- Carries a measuring machine's bridge on a film of air above a lapped granite rail, at up to 485 mm/s.
- Rail: 100 mm wide, flat. It is the datum.
- Saddle plate: its underside is 23 mm above the rail.
- Stud from the saddle: ends in an 8 mm ball, centred about 18 mm above the rail. Behind the ball is a 7 mm neck. The pad must tilt on it, and stay on when lifted.
- Load: 860 N at a 10 µm film, 1650 N at worst.
- Air: dry, 0.55 MPa, through an M5 fitting from the side.
- Jet: bought, 0.2 mm bore in a setting 3 mm across and 2 mm long.
- 120 a year.

The worst load sets the diameter. A 60 mm pad would need 1650 / 2827 = 0.58 MPa, more than the supply. At 94 mm the mean pressure is 1650 / 6940 = 0.24 MPa, and the pad still fits the 100 mm rail.

It is turned from 6061 aluminium, 21 mm thick, with a back that slopes to a 12 mm rim. A drilled cone centres the ball. A groove above it takes an O-ring that snaps behind the ball and keeps the pad on.

Air enters at a small flat on the rim, where the fitting can seal, 6 mm above the face. It leaves through the central jet into two crossed vee grooves, 66 mm long. They are only 0.07 mm deep, because a large air pocket would make the pad hammer.

The face is hard anodised against scratches, then lapped. The grooves come last, so lapping can't change their depth.

The part in build123d (millimetres):

```python
"""Lift pad."""

import math
from build123d import *

X, Y, Z = Vector(1, 0, 0), Vector(0, 1, 0), Vector(0, 0, 1)
PITCH = {3: 0.5, 4: 0.7, 5: 0.8, 6: 1, 8: 1.25, 10: 1.5, 16: 2}
LIFT_D = 94
LIFT_T = 21
PORT_Z, PORT_M, PORT_FLAT, PAD_GROOVE = 6, 5, 1, 0.07
JET_SEAT = 3.05
JET_SEAT_DEPTH = 2.2
JET_FEED = 2
PAD_GROOVE_SHARE, PAD_GROOVE_ANGLES = 0.7, (45, 135)
BALL_D, BALL_SUNK, SEAT_D, DRILL_POINT = 8, 3, 8.5, 118
KEEPER = (7.5, 1.5)
KEEPER_GROOVE = (0.5, 2.1)
KEEPER_D = KEEPER[0] + 2 * KEEPER[1]


def frame(at, z, x=None):
    """A place whose z, and x if given, point the ways named."""
    return Location(Plane(origin=at, z_dir=z, x_dir=x if x is not None else Y if abs(z.X) > 0.9 else X))


def middle(span):
    return (span[0] + span[1]) / 2


def about(size, centre=0):
    return centre - size / 2, centre + size / 2


CUT = Mode.SUBTRACT
ACROSS = {"X": (Plane.YZ, X), "Y": (Plane.XZ, Y), "Z": (Plane.XY, Z)}


def outline(axis, at, corners):
    """A sketch square to an axis. A corner is (u, v), or (u, v, radius)."""
    plane, way = ACROSS[axis]
    with BuildSketch(Plane(way * at, plane.x_dir, plane.z_dir)) as sketch:
        Polygon(*[c[:2] for c in corners], align=None)
        for u, v, *radius in corners:
            if radius and radius[0] > 0:
                fillet(sketch.vertices().sort_by_distance((u, v, 0))[0], radius[0])
    return sketch.sketch


def oblong(us, vs, radius=0):
    return [(us[0], vs[0], radius), (us[1], vs[0], radius), (us[1], vs[1], radius), (us[0], vs[1], radius)]


def prism(axis, span, corners, mode=Mode.ADD):
    extrude(outline(axis, min(span), corners), abs(span[1] - span[0]), dir=ACROSS[axis][1], mode=mode)


def block(xs, ys, zs, mode=Mode.ADD):
    prism("Z", zs, oblong(xs, ys), mode)


def turned(corners, mode=Mode.ADD):
    """A profile of (radius, z) corners, revolved about z."""
    revolve(outline("Y", 0, corners), Axis.Z, mode=mode)


def rounds(d, span, places=(Pos(),), mode=Mode.ADD):
    with Locations(*[p * Pos(0, 0, middle(span)) for p in places]):
        Cylinder(d / 2, abs(span[1] - span[0]), mode=mode)


def holes(d, span, places=(Pos(),)):
    rounds(d, span, places, CUT)


SEAT_DEPTH = BALL_SUNK + BALL_D / 2 / math.sin(math.radians(DRILL_POINT / 2))


def drilled(d, depth, mouth):
    """A blind hole with the drill's point at the depth given."""
    point = d / 2 / math.tan(math.radians(DRILL_POINT / 2))
    holes(d, (point - depth, 0), [mouth])
    with Locations(mouth * frame((0, 0, point - depth), -Z)):
        Cone(d / 2, d / 200, 0.99 * point, align=(Align.CENTER, Align.CENTER, Align.MIN), mode=CUT)


def ball_seat(back):
    """A cone that centres the ball, and the groove of the O-ring that keeps it there."""
    drilled(SEAT_D, SEAT_DEPTH, Pos(0, 0, back))
    holes(KEEPER_D, KEEPER_GROOVE, [Pos(0, 0, back - BALL_SUNK)])


def pad_profile(d, t):
    return [(d / 4, t), (d / 2, 12), (d / 2, 0)]


def jet_seat(y=0):
    """The jet is bonded in on a setting mandrel."""
    holes(JET_SEAT, (0, JET_SEAT_DEPTH), [Pos(0, y)])
    holes(JET_FEED, (0, PORT_Z), [Pos(0, y)])


def air_groove(length, place):
    """A fine vee of 90 degrees, which spreads the air and holds too little of it to make the pad hammer."""
    with Locations(place * Rot(45, 0, 0)):
        Box(length, PAD_GROOVE * math.sqrt(2), PAD_GROOVE * math.sqrt(2), mode=CUT)


d = LIFT_D
t = LIFT_T

port = frame((d / 2 - PORT_FLAT, 0, PORT_Z), X)
with BuildPart() as pad:
    turned([(0, t), *pad_profile(d, t), (0, 0)])
    ball_seat(t)
    block((d / 2 - PORT_FLAT, d), about(d), (0, t), CUT)
    drilled(PORT_M - PITCH[PORT_M], d / 2 - PORT_FLAT + 2.5, port)
    holes(PORT_M, (-7, 0), [port])
    jet_seat()
    for angle in PAD_GROOVE_ANGLES:
        air_groove(PAD_GROOVE_SHARE * d, Rot(0, 0, angle))

result = pad.part
```
